The camera arm of a small rover is raised by a gearmotor through one pair of spur gears. This part is the driving gear. Its datum is the inner face of the first bush.

- Two plain bushes, 10 mm bore and 4 mm long, face each other with 8.8 mm between them.
- It meshes with a 28-tooth gear of module 0.8 and 20°, at 17.6 mm centres. That gear's teeth lie from 0.5 to 8.0 mm.
- The motor's shaft is 6 mm, flatted to 5.5, and comes through the second bush as far as the datum.
- The motor may receive torque only, no side load.
- The arm's drive peaks at 5 N m on the large gear. A clutch there may hold up to 10.5 N m in a knock: 940 N at the teeth.
- Slow, reversing motion; one piece a year.

The centre distance leaves 16 teeth. A knock puts 940 N on one of them: 940 / (7.5 × 0.8 × 0.3) is about 520 MPa in bending. That calls for hard teeth on a tough core, so the steel is 16MnCr5, hobbed and case-hardened.

To keep side load off the motor, the pinion has a journal at each end, ground to 9.96 mm after hardening. Each bush then carries about 500 N on 10 × 4 mm, or 12.5 MPa, and only while the arm is being knocked.

The motor's shaft enters a D-bore with 0.05 mm of play a side, enough to absorb misalignment. The bore runs right through, so a broach can pass. Between it and the tooth roots 2.35 mm of steel remains.

The teeth are 8.5 mm long. They cover the large gear's full width, and their end faces locate the pinion between the bushes with 0.3 mm of float.

CAD program (CadQuery, mm):

```python
"""Lift pinion. Its own two journals take the tooth force; the motor's shaft only turns it.

z runs toward the motor from the free end of the first journal; the first bush's inner face, the datum, lies at z = 3.85 when the float is shared evenly.
"""

import math
import cadquery as cq

LEAD = 0.3  # lead-in on shaft ends and bores
PLAY = 0.04  # running fit, off the shaft
END_FLOAT = 0.3  # of a gear between its bushes
COUPLING_PLAY = 0.05  # a side, in a D-bore that takes only torque from a motor's shaft
MOTOR_SHAFT_D = 6
MOTOR_FLAT = 2.5
ROD_Y = -52
BUSH_L = 4
FORK_W = 10.2
FORK_Y = (ROD_Y - FORK_W / 2, ROD_Y + FORK_W / 2)
MODULE, BACKLASH = 0.8, 0.06
LIFT_TEETH = (16, 28)
HOUSING_T = 21
HOUSING_PLATE = 12.2
LIFT_MOTOR_Y = FORK_Y[1] + HOUSING_T
PINION_JOURNAL_D = 10


def polar(radius, angle):
    return (radius * math.cos(math.radians(angle)), radius * math.sin(math.radians(angle)))


def tip_d(teeth):
    return MODULE * (teeth + 2)


def cut_teeth(blank, teeth, z, face):
    """Cuts involute teeth of 20 degrees into a blank; one tooth lies on x."""
    pitch_r = MODULE * teeth / 2
    base_r, root_r, out_r = pitch_r * math.cos(math.radians(20)), pitch_r - 1.25 * MODULE, pitch_r + 1.2 * MODULE
    mid_r = (base_r + out_r) / 2

    def involute(r):
        return math.sqrt(max(r / base_r, 1) ** 2 - 1) - math.acos(min(base_r / r, 1))

    def flank(r, side):
        return polar(r, side * math.degrees(math.pi / teeth / 2 + BACKLASH / 2 / pitch_r + involute(r) - involute(pitch_r)))

    gap = (
        cq.Workplane("XY", origin=(0, 0, z))
        .moveTo(*flank(root_r, -1))
        .lineTo(*flank(base_r, -1))
        .threePointArc(flank(mid_r, -1), flank(out_r, -1))
        .lineTo(*flank(out_r, 1))
        .threePointArc(flank(mid_r, 1), flank(base_r, 1))
        .lineTo(*flank(root_r, 1))
        .close()
        .extrude(face)
    )
    for k in range(teeth):
        blank = blank.cut(gap.rotate((0, 0, 0), (0, 0, 1), (k + 0.5) * 360 / teeth))
    return blank


def d_bore(d, flat, play, length):
    """Broached to a motor's flatted shaft."""
    r, x = d / 2 + play, flat + play
    y = math.sqrt(r**2 - x**2)
    return cq.Workplane("XY").moveTo(x, y).threePointArc((-r, 0), (x, -y)).close().extrude(length)


def motor_bore(length):
    """Floats on a 37 mm gearmotor's shaft, along it and across."""
    return d_bore(MOTOR_SHAFT_D, MOTOR_FLAT, COUPLING_PLAY, length)


D_BORE_PILOT = 2 * MOTOR_FLAT
PLATE_Y = LIFT_MOTOR_Y - HOUSING_PLATE
PINION_FACE = PLATE_Y - FORK_Y[1] - END_FLOAT
PINION_L = PINION_FACE + 2 * BUSH_L

journals = (
    cq.Workplane("XY")
    .circle((PINION_JOURNAL_D - PLAY) / 2)
    .circle(D_BORE_PILOT / 2)
    .extrude(PINION_L)
    .edges("%CIRCLE")
    .chamfer(LEAD)
)
rim = (
    cq.Workplane("XY", origin=(0, 0, BUSH_L))
    .circle(tip_d(LIFT_TEETH[0]) / 2)
    .extrude(PINION_FACE)
    .edges("%CIRCLE")
    .chamfer(LEAD)
)
pinion = journals.union(rim).cut(motor_bore(PINION_L))
pinion = cut_teeth(pinion, LIFT_TEETH[0], BUSH_L, PINION_FACE)

result = pinion
```
